At each end of a 30 × 30 × 2 mm square steel tube, the crossbeam of a floating mower deck, a shoulder screw has to be held on the tube's axis. The screw has an M8 thread 8 mm long and a 12 mm shoulder that slides and turns in an upright slot of an 8 mm guide bar; the bar's inner face is 9 mm from the tube's end, and 1 mm of that must stay free as side play. A snagged deck puts 309 N on the shoulder, 5 mm outside the part's face. Make 3,000 a year, for use in wet grass cuttings.

The tube's 2 mm wall can't hold an M8 thread on its axis, so the end is closed with a plate. Of the 9 mm to the guide bar, 1 mm stays as play, and the plate takes the other 8. That gives the thread a full diameter of engagement, and the screw's 8 mm thread ends flush with the back.

The plate is 34 mm square, 2 mm beyond the tube all round, which leaves a ledge for the weld. The corners have a 6 mm radius. The screw bends the plate with only 309 × 5 = 1,545 Nmm, so thickness is set by the thread and not by strength.

I use S235 because it welds readily to the tube. The outline is laser-cut, the hole drilled and tapped, and the thread masked when the finished yoke is powder-coated.

CAD program (build123d, mm):

```python
"""Yoke end. The tube's end is at y = 0, and its axis runs along y at x = 0, z = 176."""

from build123d import *

LEFT, RIGHT = SIDES = (-1, 1)
UP = (0, 0, 1)
CUT = Mode.SUBTRACT
PLATE_Y = 250
CARRIER_T = 8
YOKE_Z = 176
YOKE_SIDE = 30


def outline(points, on=Plane.XY, r=0):
    """A closed polygon on a plane. Its corners are rounded by r, or by a point's third value."""
    if sum(p[0] * q[1] - p[1] * q[0] for p, q in zip(points, points[1:] + points[:1])) < 0:
        points = points[::-1]
    with BuildSketch() as sketch:
        with BuildLine():
            Polyline(*[p[:2] for p in points], close=True)
        make_face()
        for radius in {p[2] if len(p) > 2 else r for p in points} - {0}:
            corners = [Vector(p[:2]) for p in points if (p[2] if len(p) > 2 else r) == radius]
            fillet([v for v in sketch.vertices() if any((Vector(v) - c).length < 1e-6 for c in corners)], radius)
    return on * sketch.face()


def slab(points, low, high, on=Plane.XY, r=0, taper=0):
    """A polygon extruded from low to high along its plane's normal; taper narrows it on the way."""
    base = on.offset(low)
    if high < low:
        base, points = Plane(base.origin, base.x_dir, -base.z_dir), [side_of(p, LEFT) for p in points]
    with BuildPart() as part:
        extrude(outline(points, base, r), amount=abs(high - low), taper=taper)
    return part.part


def across(points, y0, y1, r=0):
    """A side view, in x and z, extruded from y0 to y1."""
    return slab(points, -y0, -y1, Plane.XZ, r)


def oblong(x0, x1, y0, y1):
    return [(x0, y0), (x1, y0), (x1, y1), (x0, y1)]


def turned(profile, r=0):
    """A profile of radius and height, revolved about z."""
    with BuildPart() as part:
        revolve(outline(profile, Plane.XZ, r), Axis.Z)
    return part.part


def rod(d, z0, z1, bore=0):
    return turned(oblong(bore / 2, d / 2, z0, z1))


def side_of(point, side):
    return (point[0], side * point[1], *point[2:])


def at(point, way=UP, x=None):
    """A place whose z points the given way."""
    return Plane(origin=point, x_dir=x, z_dir=way).location


def drill(places, d, depth=20, clear=1):
    """Holes into the active part, down the z of each place."""
    with Locations(*places):
        add(rod(d, -depth, clear), mode=CUT)


def on_plate(points, y=PLATE_Y):
    """Places on the outer face of an upright plate, from points of the side view."""
    return [at((x, y, z), (0, 1 if y > 0 else -1, 0)) for x, z in points]


YOKE_TAPS = on_plate([(0, YOKE_Z)], CARRIER_T)

half = YOKE_SIDE / 2 + 2
with BuildPart() as part:
    add(across(oblong(-half, half, YOKE_Z - half, YOKE_Z + half), 0, CARRIER_T, 6))
    drill(YOKE_TAPS, 8)

result = part.part
```
